Owners of a robot mower change its blades with one hand tool, so each blade hangs on a removable pivot that must leave it free to swing however firmly it is tightened. The blade is 0.61 mm thick with a 5.8 mm hole; the disc above it holds an M4 threaded insert, 8 mm long and flush with its underside. At 3,000 rpm a blade pulls sideways with 24 N, and stones, sand and wet grass strike the pivot from below; 180,000 are needed a year.

The blade must not be clamped, so the screw has a shoulder that lands on the insert's face first. It is 5.5 mm across and 1.2 mm long, which leaves the 0.61 mm blade 0.6 mm of end play and 0.3 mm on the diameter.

At 180,000 a year the shape is headed from stainless wire, the neck turned, since a heading die can't form an undercut, and the thread rolled, with hardly any waste. The 10 mm head covers the blade's hole by 2 mm all round. It is 3 mm high with a chamfered rim and takes a 3 mm hex key, 2 mm deep.

Below the shoulder a 3.1 mm neck, 1.1 mm long, lets it seat without the thread's run-out in the way. That neck is the weakest section. If the screw were loose, 24 N at 2 mm would bend it with 48 N mm, or 16 MPa, so there is plenty left for stones. The shank is 8 mm long, as deep as the insert.

Stones and shaking could work a plain thread loose, and the screw would throw its blade. So a nylon locking patch, 4 mm long, is fused to the middle of the thread after rolling. All of it sits in the insert. The first two turns stay free for starting by hand; from there the screw turns stiffly until its shoulder lands. The patch wears each time it is driven, so each new set of blades comes with three new screws, on top of the 180,000.

The model, in build123d:

```python
"""Blade screw. From under its head, drawn head up; on the mower the head points to the ground. The shoulder leaves the blade free."""

from build123d import *

PIVOT_D = 5.5
PIVOT_L = 1.2
PIVOT_HEAD, PIVOT_SOCKET, PIVOT_RELIEF, PIVOT_THREAD = (10, 3), (3, 2), (3.1, 1.1), 8  # a nylon patch, 4 long, locks the middle of the thread; it isn't drawn

(d, h), (neck, relief), end = PIVOT_HEAD, PIVOT_RELIEF, -PIVOT_L - PIVOT_THREAD
with BuildPart() as screw:
    with BuildSketch(Plane.XZ):
        Polygon((0, h), (d / 2 - 1, h), (d / 2, h - 1), (d / 2, 0), (PIVOT_D / 2, 0), (PIVOT_D / 2, -PIVOT_L), (neck / 2, -PIVOT_L), (neck / 2, -PIVOT_L - relief), (2, -PIVOT_L - relief), (2, end), (0, end), align=None)
    revolve(axis=Axis.Z)
    with BuildSketch(Plane.XY.offset(h)):
        RegularPolygon(PIVOT_SOCKET[0] / 2, 6, major_radius=False)
    extrude(amount=-PIVOT_SOCKET[1], mode=Mode.SUBTRACT)

result = screw.part
```
